- Body of a slim electric gripper: it encloses the drive and carries the customer's bracket.
- Datum: centre of its lower face; X wide, Z up. A cap meets it at z = 0 and a head at z = 86, both about 57 x 30 mm.
- Each is held by four M3 screws at (±24.5, ±10.5) and two 2 mm dowels at (6.5, ±12.4).
- Inside, on the axis: a 22 mm motor, and at the top a 23 mm flange with ears, 51 x 14.4 mm overall. They enter from above.
- A circuit board 25.6 mm wide, 78.4 long and 1.6 thick stands at x = -17, with parts 2.9 mm high on both sides.
- Brackets on all four sides: M4 at z = 26, 46, 66; 3 mm pins at z = 36, 56. Columns at ±10 mm on wide faces, ±12 on narrow.
- A 3 mm light pipe at z = 46, middle of the left face.
- Load: 100 N sideways at z = 125.5.
- 1,500 a year, dry indoor air.

The drive slides in from above and the board stands nearly the full height, so one section can serve throughout: a 6061-T6 extrusion, sawn, milled outside and anodised. Milling 2 mm board slots through 86 mm isn't practical.

The 23.5 mm bore clears the flange by 0.25 mm all round, and a 52 x 15.6 mm slot passes its ears. Of the bays beside it, 24 mm wide, the left one gives the board's parts room. The board stands in slots 2 mm wide and 26 mm across, 0.2 mm clear at each edge. Behind them, above the lead-ins, the wall is 2 mm, or 1.6 under the shallow outside recesses.

The bays stop 21.2 mm from the axis. That leaves 7.3 mm of metal behind the narrow faces' columns, where an M4 hole with its drill point goes 6.2 mm deep. All bracket holes are blind, with thread or fit down to 4.5 mm. The corners outside the bays take the M3 threads, 7 mm deep. Cones at the bore's top and the slots' lower end lead the drive and the board in.

The part in CadQuery (millimetres):

```python
"""Housing."""

import math
import cadquery as cq

WIDTH, DEPTH, CORNER = 57, 30, 1
HOUSING_H = 86
RECESS, RECESS_R, RECESS_W, RECESS_EDGE = 0.4, 2, 12, 0.2
STRIP_TOP = 79
PANEL_X, PANEL_KNEE = 16.5, 69
SIDE_RECESS_Z, SIDE_RECESS_L = 43, 66
PITCH = {1.6: 0.35, 2: 0.4, 3: 0.5, 4: 0.7}
DRILL_POINT, REAM_STOCK, REAM_RUN, LEAD_IN = 140, 0.2, 0.6, 0.3
DOWEL_D = 2
DOWEL_L = 6
DOWEL_IN = DOWEL_L / 2
MOUNT_Z, MOUNT_PITCH, MOUNT_ROWS = 46, 10, 5
FRONT_COLUMNS, SIDE_COLUMNS = 20, 24
MOUNT_THREAD, MOUNT_PIN = 4, 3
MOUNT_DEEP = 4.5
MOTOR_BORE, ROOM_L, ROOM_W = 23.5, 52, 15.6
BAY_IN, BAY_OUT, BAY_W, ROOM_R = 13, 21.2, 24, 1
SLOT_X, SLOT_W, SLOT_SPAN, SLOT_R = 16.8, 2, 26, 0.4
BORE_LEAD, SLOT_MOUTH = 0.5, 3.2  # lead-ins for the drive and the board
TIE_X, TIE_Y, TIE_DEEP = 49, 21, 7  # pitches of the head's and the cap's screws
BODY_PINS = [(6.5, 12.4), (6.5, -12.4)]  # both on one side, so head and cap fit one way only
LAMP_D = 3
MOUNT_ZS = [MOUNT_Z + (k - (MOUNT_ROWS - 1) / 2) * MOUNT_PITCH for k in range(MOUNT_ROWS)]
TIES = [(i * TIE_X / 2, j * TIE_Y / 2) for i, j in ((1, 1), (-1, 1), (-1, -1), (1, -1))]


def pair(pitch):
    """Two places, a pitch apart about the middle."""
    return [-pitch / 2, pitch / 2]


def turned(profile):
    """A solid of revolution about Z from (radius, z) corners."""
    return cq.Workplane("XZ").polyline(profile).close().revolve(360, (0, 0), (0, 1)).val()


def stepped_hole(face, points, steps, mouth=0):
    """Tools for holes of (diameter, depth) steps at points of a face, with a drill's point and a chamfered mouth."""
    first = steps[0][0] / 2
    profile, top = [(0, 0), (first + mouth, 0)], mouth
    for d, depth in steps:
        profile += [(d / 2, -top)] * bool(top) + [(d / 2, -depth)]
        top = depth
    tip = steps[-1][0] / 2 / math.tan(math.radians(DRILL_POINT / 2))
    tool = turned([*profile, (0, -top - tip)])
    return cq.Workplane(face).pushPoints(points).eachpoint(lambda loc: tool.moved(loc), True)


def drilled_for(size, deep):
    """How deep the core hole goes under a thread."""
    return round(deep + 1.6 * PITCH[size], 1)


def blind_thread(face, points, size, deep):
    return stepped_hole(face, points, [(size, deep), (size - PITCH[size], drilled_for(size, deep))])


def blind_dowel_hole(face, points, d, deep):
    steps = [(d, deep), (round(d - REAM_STOCK, 1), deep + REAM_RUN)]
    return stepped_hole(face, points, steps, mouth=LEAD_IN)


def shallow_recesses(body, face, outlines, deep):
    """Cuts flat recesses into a face and breaks their edges."""
    for outline in outlines:
        rim = outline.offset2D(RECESS_EDGE, "intersection")[0]
        pocket = cq.Workplane(face).add(outline.moved(face.location)).toPending().extrude(-deep)
        edge = cq.Workplane(face).add(rim.moved(face.location)).toPending().extrude(-RECESS_EDGE, taper=45)
        body = body.cut(pocket).cut(edge)
    return body


def housing_room():
    """The extrusion's hollow: motor bore, two bays, and a pair of board slots in each."""
    upright = (True, True, False)
    room = (
        cq.Workplane("XY")
        .circle(MOTOR_BORE / 2)
        .extrude(HOUSING_H)
        .union(cq.Workplane("XY").box(ROOM_L, ROOM_W, HOUSING_H, centered=upright))
        .union(
            cq.Workplane("XY")
            .rarray(BAY_IN + BAY_OUT, 1, 2, 1)
            .box(BAY_OUT - BAY_IN, BAY_W, HOUSING_H, centered=upright)
        )
    )

    def is_rounded(edge):
        x, y = abs(edge.Center().x), abs(edge.Center().y)
        return y > 1 and not (y > ROOM_W / 2 + 1 and x < SLOT_X)

    room = room.edges("|Z").filter(is_rounded).fillet(ROOM_R)
    slots = (
        cq.Workplane("XY")
        .rarray(2 * SLOT_X, 1, 2, 1)
        .box(SLOT_W, SLOT_SPAN, HOUSING_H, centered=upright)
        .edges("|Z")
        .fillet(SLOT_R)
    )
    return room.union(slots)


def recess_outline(points):
    """A closed outline, rounded at the corners that lie within the face."""
    outline = cq.Wire.makePolygon([(u, z, 0) for u, z in points], close=True)
    return outline.fillet2D(RECESS_R, [v for v in outline.Vertices() if v.Y > 0 and abs(v.X) < WIDTH / 2])


def face_recesses(past=1):
    """The strip and the two edge panels of a wide face; past carries their open sides on into the air."""
    edge = WIDTH / 2 + past
    panel = [(PANEL_X, -past), (edge, -past), (edge, PANEL_KNEE + edge - PANEL_X), (PANEL_X, PANEL_KNEE)]
    half = RECESS_W / 2
    strip = [(-half, -past), (half, -past), (half, STRIP_TOP), (-half, STRIP_TOP)]
    return [recess_outline(points) for points in (panel, [(-u, z) for u, z in reversed(panel)], strip)]


def side_recess():
    half = RECESS_W / 2
    low, high = SIDE_RECESS_Z - SIDE_RECESS_L / 2, SIDE_RECESS_Z + SIDE_RECESS_L / 2
    return [recess_outline([(-half, low), (half, low), (half, high), (-half, high)])]


housing = (
    cq.Workplane("XY")
    .box(WIDTH, DEPTH, HOUSING_H, centered=(True, True, False))
    .edges("|Z")
    .chamfer(CORNER)
    .cut(housing_room())
)
for side in (1, -1):  # the rear and left faces repeat the front and right
    wide = cq.Plane(origin=(0, side * DEPTH / 2, 0), xDir=(-side, 0, 0), normal=(0, side, 0))
    narrow = cq.Plane(origin=(side * WIDTH / 2, 0, 0), xDir=(0, side, 0), normal=(side, 0, 0))
    for face, recesses, columns in ((wide, face_recesses(), FRONT_COLUMNS), (narrow, side_recess(), SIDE_COLUMNS)):
        housing = shallow_recesses(housing, face, recesses, RECESS)
        threads = [(u, z) for u in pair(columns) for z in MOUNT_ZS[::2]]
        pins = [(u, z) for u in pair(columns) for z in MOUNT_ZS[1::2]]
        housing = housing.cut(blind_thread(face, threads, MOUNT_THREAD, MOUNT_DEEP))
        housing = housing.cut(blind_dowel_hole(face, pins, MOUNT_PIN, MOUNT_DEEP))
for up, z in ((1, HOUSING_H), (-1, 0)):
    end = cq.Plane(origin=(0, 0, z), xDir=(1, 0, 0), normal=(0, 0, up))
    housing = housing.cut(blind_thread(end, TIES, 3, TIE_DEEP))
    housing = housing.cut(blind_dowel_hole(end, BODY_PINS, DOWEL_D, DOWEL_IN))

bore_lead = cq.Solid.makeCone(
    MOTOR_BORE / 2 - BORE_LEAD,
    MOTOR_BORE / 2 + BORE_LEAD,
    2 * BORE_LEAD,
    cq.Vector(0, 0, HOUSING_H - 2 * BORE_LEAD),
)
housing = housing.cut(cq.Workplane(obj=bore_lead))
for y in pair(BAY_W):
    slot_mouth = cq.Solid.makeCone(SLOT_MOUTH / 2, 0, SLOT_MOUTH / 2, cq.Vector(-SLOT_X, y, 0))
    housing = housing.cut(cq.Workplane(obj=slot_mouth))
housing = housing.cut(
    cq.Workplane("YZ", origin=(-WIDTH / 2, 0, MOUNT_Z)).circle(LAMP_D / 2).extrude((WIDTH - ROOM_L) / 2)
)

result = housing
```
